- Carries a humanoid's head on its neck: it turns with the yaw servo and holds the joint about which the head tilts.
- Datum: the centre of the tilt joint; x sideways, y rearward, z up.
- Yaw servo flange below, at z -23: 22 mm across, 6 mm pilot, four M3 on a 15 mm circle.
- Joint cross: 25.8 mm wide along x and 12 mm square. It pivots on 4 mm pins along x, which reach out to x ±22.
- Two push rods come down from the head to ball studs with M4 threads 4 mm long. The studs point outward from x ±11, at y 24, z 0.
- The head tilts from -30° to 20° fore and aft, and 20° to each side.
- Loads: up to 285 N in each rod, 10 N m from the yaw servo.
- It turns inside a 66 mm hole in the chest covers.
- One per robot, 100 a year.

Two ears and a tail on one floor keep the pivot and the rods' anchor in a fixed relation, so I mill all of it from one 7075-T6 billet.

The floor is 6 mm thick: 3 mm under the M3 heads and 3 mm to sink them, so the cross can swing above. The ears stand 26 mm apart, which leaves the cross 0.1 mm on each side. They taper upward to make room for the tilting head. Each is reamed from its own side to 3.98 mm, so the pins press in and the cross turns on them.

The tail runs back along the floor and rises as an 8 mm upright, 22 mm wide, with a blind M4 thread in each flank. The rods lean with the head, and their balls lie 20 mm above the middle of the floor, so the worst case is the head 20° forward. If both rods push together there, the floor behind the ears bends at 570 × (7 cos 20° + 20 sin 20°) / 132 mm³ = 58 MPa, far below the alloy's yield of about 500 MPa.

The farthest corner lies 32.8 mm from the yaw axis, just inside the 66 mm hole.

The model, in build123d:

```python
"""Neck base. On the yaw servo's flange: two ears for the cross, and a tail for the rods' balls."""

import math
from typing import NamedTuple
from build123d import *

CUT, KEEP = Mode.SUBTRACT, Mode.INTERSECT
X, Y, Z = Vector(1, 0, 0), Vector(0, 1, 0), Vector(0, 0, 1)
HERE = Location()
FAR = 500  # a cut that goes through all
NECK_YAW_Z, NECK_Z = 1391, 1414
PRESS = 0.02
PITCH = {2: 0.4, 2.5: 0.45, 3: 0.5, 4: 0.7, 5: 0.8, 6: 1, 8: 1.25}
CLEARANCE = {2: 2.4, 2.5: 2.9, 3: 3.4, 4: 4.5, 5: 5.5, 6: 6.6}
HEAD = {  # diameter, height
    "Cap": {2: (3.8, 2), 2.5: (4.5, 2.5), 3: (5.5, 3), 4: (7, 4), 5: (8.5, 5), 6: (10, 6)},
    "Button": {3: (5.7, 1.65), 4: (7.6, 2.2), 5: (9.5, 2.75)},
    "Countersunk": {3: (6.72, 1.86), 4: (8.96, 2.48), 6: (13.44, 3.72)},
}


class Bolts(NamedTuple):
    """A set of like screws: they bear on seats, their heads point along way, and they pass grip before their thread takes."""

    d: float
    length: float
    grip: float
    seats: list
    way: Vector
    head: str = "Cap"


def polar(r, angle):
    return r * math.cos(math.radians(angle)), r * math.sin(math.radians(angle))


def both_sides(*half):
    """Corners or circles of the +x half, then their mirror images."""
    return (*half, *((-c[0], *c[1:]) for c in reversed(half) if c[0]))


def ring_of(count, pcd, z, start=0):
    return [(*polar(pcd / 2, start + 360 * k / count), z) for k in range(count)]


class Servo(NamedTuple):
    """A bought geared servo unit."""

    name: str
    d: float
    boss: float
    nose: float
    length: float
    mount: tuple
    out: tuple
    bought: str
    rated: float
    peak: float
    speed: float
    grams: float
    pilot: float = 0  # on the output; such a unit also has a collar on its case, and a crossed roller bearing

    collar = property(lambda s: s.boss + (3 if s.pilot else 1))


TWIST = Servo("Twist", 40, 22, 6, 40, (4, 2.5, 32), (4, 3, 15), "servo actuator 40 mm, 48 V, 10 N m peak, 50:1, crossed roller bearing for 40 N m, with absolute encoder and CAN driver", 4, 10, 1375, 170, 6)


def output_bolts(drive):
    """Through the driven link into the output flange."""
    count, d, pcd = drive.out
    length, grip = {2: (6, 2), 3: (8, 3), 4: (10, 4), 5: (12, 5), 6: (16, 7)}[d]
    return Bolts(d, length, grip, ring_of(count, pcd, -grip, 180 / count), -Z)


CRANK_T = 4
CROSS_PIN_D = 4
STUD_THREAD = 4
NECK_BASE_Z, NECK_EAR, NECK_LEVER, NECK_TAIL = NECK_YAW_Z - NECK_Z, 13, 24, 11


def face_of(edges):
    face = Face(Wire(edges))
    return face if face.normal_at().Z > 0 else -face


def outline(*corners):
    """A polygon of corners (x, y) or (x, y, radius)."""
    points, turns = [Vector(c[0], c[1]) for c in corners], []
    for k, (p, corner) in enumerate(zip(points, corners)):
        if len(corner) == 2:
            turns.append((p,))
            continue
        a, b = (points[k - 1] - p).normalized(), (points[(k + 1) % len(points)] - p).normalized()
        half, r = math.acos(a.dot(b)) / 2, corner[2]
        turns.append((p + a * (r / math.tan(half)), p + (a + b).normalized() * (r / math.sin(half) - r), p + b * (r / math.tan(half))))
    return joined(turns)


def belt(*wheels):
    """The outline of a belt laid anticlockwise round circles (x, y, radius); a negative one lies outside it."""
    normals, turns = [], []
    for a, b in zip(wheels, wheels[1:] + wheels[:1]):
        normals.append(math.degrees(math.atan2(b[1] - a[1], b[0] - a[0]) - math.acos((a[2] - b[2]) / math.dist(a[:2], b[:2]))))
    for k, (x, y, r) in enumerate(wheels):
        wrap = (normals[k] - normals[k - 1]) % 360 - (360 if r < 0 else 0)
        turns.append(tuple(Vector(x, y) + Vector(polar(r, normals[k - 1] + wrap * f)) for f in ((0, 0.5, 1) if r else (0,))))
    return joined(turns)


def joined(turns):
    """Corners (one point) and arcs (three), with straight lines between them."""
    edges = []
    for turn, following in zip(turns, turns[1:] + turns[:1]):
        if len(turn) == 3:
            edges.append(Edge.make_three_point_arc(*turn))
        if (following[0] - turn[-1]).length > 1e-6:
            edges.append(Edge.make_line(turn[-1], following[0]))
    return face_of(edges)


def disc(d, x=0, y=0):
    return Face(Wire.make_circle(d / 2, Plane((x, y, 0))))


def panel(x0, x1, y0, y1, r=0):
    return outline(*((*c, r) if r else c for c in ((x0, y0), (x1, y0), (x1, y1), (x0, y1))))


def along_x(sketch, x0, x1):
    """A side view (y, z) and its depth, for extrude."""
    return Plane.YZ.offset(min(x0, x1)) * sketch, abs(x1 - x0)


def along_y(sketch, y0, y1):
    """A front view (x, z) and its depth."""
    return Plane.XZ.offset(-max(y0, y1)) * sketch, abs(y1 - y0)


def frame(origin, z_dir, x_dir=None):
    return Plane(origin, x_dir=x_dir, z_dir=z_dir).location


def rounds(d, starts, way, length, mode=CUT, at=HERE):
    """Holes (or bosses) from each start along way."""
    with Locations(*(at * frame(p, way) for p in starts)):
        Cylinder(d / 2, length, align=(Align.CENTER, Align.CENTER, Align.MIN), mode=mode)


def under(bolts, depth):
    return [Vector(p) - bolts.way * depth for p in bolts.seats]


def clear_holes(bolts, sink=0, at=HERE):
    """Clearance holes, counterbored from sink above the seat."""
    head_d, head_h = HEAD[bolts.head][bolts.d]
    rounds(CLEARANCE[bolts.d], bolts.seats, -bolts.way, bolts.grip, at=at)
    if bolts.head == "Countersunk":
        with Locations(*(at * frame(p, -bolts.way) for p in bolts.seats)):
            Cone(head_d / 2, bolts.d / 2, head_h, align=(Align.CENTER, Align.CENTER, Align.MIN), mode=CUT)
    if sink:
        rounds(math.ceil(2 * head_d + 1) / 2, bolts.seats, bolts.way, sink, at=at)


def tapped_holes(bolts, through=0, at=HERE):
    """Threads, through a wall or blind with the tap drill's run-out."""
    pitch, mouths = PITCH[bolts.d], under(bolts, bolts.grip)
    depth = through or bolts.length - bolts.grip + 2 * pitch
    rounds(bolts.d, mouths, -bolts.way, depth, at=at)
    if not through:
        rounds(bolts.d - pitch, mouths, -bolts.way, depth + 2 * pitch, at=at)


def flange_seat(drive, sink, at=HERE):
    """In a driven link: the bore for the output's pilot, and the screw holes."""
    bolts = output_bolts(drive)
    if drive.pilot:
        rounds(drive.pilot, [(0, 0, 0)], -Z, bolts.grip + sink, at=at)
    clear_holes(bolts, sink, at)


floor = NECK_BASE_Z + 6
with BuildPart() as base:
    extrude(*along_x(belt((-17, NECK_BASE_Z, 0), (17, NECK_BASE_Z, 0), (0, 0, 10)), -28, 28))
    extrude(*along_y(outline(*both_sides((28, NECK_BASE_Z), (28, -3, 10), (20, 11))), -FAR, FAR), mode=KEEP)
    extrude(*along_y(panel(-NECK_EAR, NECK_EAR, floor, FAR), -FAR, FAR), mode=CUT)
    extrude(*along_x(outline((0, NECK_BASE_Z), (NECK_LEVER + 4, NECK_BASE_Z), (NECK_LEVER + 4, 4, 3.5), (NECK_LEVER - 4, 4, 3.5), (NECK_LEVER - 4, floor), (0, floor)), -NECK_TAIL, NECK_TAIL))
    extrude(*along_x(disc(CROSS_PIN_D - PRESS), -FAR, FAR), mode=CUT)
    for way in (X, -X):
        tapped_holes(Bolts(STUD_THREAD, CRANK_T, 0, [way * NECK_TAIL + Y * NECK_LEVER], way))
    flange_seat(TWIST, 3, frame((0, 0, NECK_BASE_Z), -Z, Y))

result = base.part
```
